- Carries the horn of a model servo. Datum: underside of the output gear; heights in mm, up.
- Output gear: bore 4.5, from 0 to 2.0, hardened steel.
- Ball bearing 5 × 8 × 2, from 3.66 to 5.66, inner ring 5.8 across; must stop the shaft from being pulled out and lift off by hand.
- Housing ends at 7.16.
- Horn: 21-tooth spline, 4.9 across, socket 2.8 deep, M2 screw.
- Spindle from below: 1.42 across, enters 2.9, its last 1.4 with a flat 0.45 from the axis.
- End stops in the housing: faces 1.0 outside the radii at ±98° from neutral, 4.05 to 4.95 from the axis, 2.2 to 3.66 high. At neutral the spindle's flat faces midway between them.
- Loads: 0.245 N m; 24.5 N sideways at the horn.
- 100,000 a year.

Many features share one axis here, which suits turning. Stress is low: 0.245 N m gives about 16 MPa of shear at the spline's root round the screw hole. Free-cutting C360 brass is therefore enough.

The lower seat is knurled to 4.54 mm for the gear. The journal is 4.98 mm, a slip fit in the bearing, and a 5.8 mm shoulder 0.08 mm below the inner ring takes a pull.

A flange turned between seat and shoulder is milled to a single stop tab, 2.0 mm wide and reaching 4.85 mm. It takes 55 N at stall, and 1.6 mm fillets carry that into the hub.

The spline's 21 round-bottomed gaps run 2.8 mm down from the tip, 10.41 mm up. The M2 thread is 4 mm deep. From below, a 1.41 mm socket grips the spindle over 1.5 mm. A broached D beyond it lines the spindle's flat up with the tab.

CAD program (CadQuery, mm):

```python
"""Output shaft. z = 0 is the underside of the output gear; constants ending in _Z count from the servo's bottom face, 18.59 lower."""

import math
import cadquery as cq

CASE_W = 11.64
LEAD_IN, SMALL_LEAD_IN = 0.3, 0.15  # the smaller at the mouth of the spindle's socket
PAD_Z = 15.0
END_PLAY = 0.04  # at each thrust face
WHEEL_GAP = 0.4
LAST_GAP = 0.25
GEAR_1_W, GEAR_2_W, GEAR_3_W, OUTPUT_W = 0.5, 0.8, 1.2, 2.0
GEAR_1_Z = PAD_Z + END_PLAY
GEAR_2_Z = GEAR_1_Z + GEAR_1_W + WHEEL_GAP
GEAR_3_Z = GEAR_2_Z + GEAR_2_W + WHEEL_GAP
OUTPUT_Z = GEAR_3_Z + GEAR_3_W + LAST_GAP
TIP_Z = 29.0
SPLINE_COUNT, SPLINE_D, SPLINE_ROOT_D = 21, 4.9, 4.3  # 21-tooth micro servo spline, for horns with a socket up to 2.8 deep
SPLINE_L, SPLINE_CHAMFER = 2.8, 0.35  # a plain band stays between the teeth and the end of the housing
FLUTE_D = 0.6  # the spline's gaps are plunged and round
HORN_SCREW_D, HORN_PITCH, HORN_SINK_D = 2.0, 0.4, 2.5  # M2 horn screw
HORN_THREAD_L, HORN_HOLE_L = 4.0, 7.0
HORN_CORE_D = HORN_SCREW_D - HORN_PITCH
BEARING_BORE = 5.0
BEARING_W = 2.0
INNER_RING_D = 5.8
BEARING_Z = 22.25
JOURNAL_D = BEARING_BORE - 0.02  # a slip fit, so that the bearing lifts off by hand
OUTPUT_SEAT_D = 4.54
TAB_W, TAB_REACH, TAB_ROOT_R, TAB_GAP = 2.0, 4.85, 1.6, 0.2  # stop tab, and its gap under the bearing
SPINDLE_FLAT_X = 0.45  # the spindle's flat, from the axis; it faces the same way as the stop tab
SPINDLE_GRIP = 1.5
SPINDLE_HOLE_D = 1.41
KEY_PLAY = 0.01
DRILL_POINT = 118
CHAMFER = 0.1
OUTPUT_L = TIP_Z - OUTPUT_Z
SHOULDER_H = BEARING_Z - 2 * END_PLAY - OUTPUT_Z
TAB_TOP_H = BEARING_Z - TAB_GAP - OUTPUT_Z


def level(z):
    return cq.Workplane("XY", origin=(0, 0, z))


def point_h(drill_d):
    return drill_d / 2 / math.tan(math.radians(DRILL_POINT / 2))


def turned(outline):
    """A solid of revolution about z, from the (radius, height) corners of its half section."""
    return cq.Workplane("XZ").polyline(outline).close().revolve(360, (0, 0, 0), (0, 1, 0))


def d_shape(d, flat_x):
    """A circle with one flat, which faces +x."""
    flat_y = math.sqrt((d / 2) ** 2 - flat_x**2)
    return level(0).moveTo(flat_x, flat_y).threePointArc((-d / 2, 0), (flat_x, -flat_y)).close()


def output_shaft_outline():
    """Radius and height from the seat of the gear, over the flange that the tab is milled from, to shoulder, journal and spline."""
    seat_r, hub_r, journal_r, spline_r = OUTPUT_SEAT_D / 2, INNER_RING_D / 2, JOURNAL_D / 2, SPLINE_D / 2
    journal_end = BEARING_Z + BEARING_W - OUTPUT_Z
    return [(seat_r - CHAMFER, 0), (seat_r, LEAD_IN), (seat_r, OUTPUT_W), (TAB_REACH, OUTPUT_W), (TAB_REACH, TAB_TOP_H), (hub_r, TAB_TOP_H),
            (hub_r, SHOULDER_H), (journal_r, SHOULDER_H), (journal_r, journal_end), (spline_r, journal_end + LEAD_IN),
            (spline_r, OUTPUT_L - SPLINE_CHAMFER), (spline_r - SPLINE_CHAMFER, OUTPUT_L)]


def hub_and_tab(height):
    """The hub with its stop tab on +x, and a fillet between the two."""
    tab = level(OUTPUT_W).center(CASE_W / 2, 0).rect(CASE_W, TAB_W).extrude(height)
    hub = level(OUTPUT_W).circle(INNER_RING_D / 2).extrude(height)
    return hub.union(tab).edges("|Z").edges("<X").fillet(TAB_ROOT_R)


shaft = turned([(0, 0), *output_shaft_outline(), (0, OUTPUT_L)])
flutes = (
    level(OUTPUT_L)
    .polarArray((SPLINE_ROOT_D + FLUTE_D) / 2, 0, 360, SPLINE_COUNT)
    .circle(FLUTE_D / 2)
    .extrude(-SPLINE_L)
)
shaft = shaft.cut(flutes)

# Stop tab
tab_h = TAB_TOP_H - OUTPUT_W
shaft = shaft.cut(level(OUTPUT_W).circle(CASE_W / 2).extrude(tab_h).cut(hub_and_tab(tab_h)))

# Tapped hole for the horn screw
shaft = (
    shaft.faces(">Z")
    .workplane(origin=(0, 0, 0))
    .cskHole(HORN_SCREW_D, HORN_SINK_D, 90, depth=HORN_THREAD_L)
)
shaft = shaft.cut(turned([(0, OUTPUT_L), (HORN_CORE_D / 2, OUTPUT_L), (HORN_CORE_D / 2, OUTPUT_L - HORN_HOLE_L),
                          (0, OUTPUT_L - HORN_HOLE_L - point_h(HORN_CORE_D))]))

# Socket for the spindle: a round press seat, and beyond it the D that lines the spindle's flat up with the tab
shaft = shaft.cut(turned([(0, 0), (SPINDLE_HOLE_D / 2 + SMALL_LEAD_IN, 0), (SPINDLE_HOLE_D / 2, SMALL_LEAD_IN), (SPINDLE_HOLE_D / 2, SPINDLE_GRIP),
                          (0, SPINDLE_GRIP + point_h(SPINDLE_HOLE_D))]))
shaft = shaft.cut(d_shape(SPINDLE_HOLE_D, SPINDLE_FLAT_X + KEY_PLAY).extrude(OUTPUT_L))

result = shaft
```
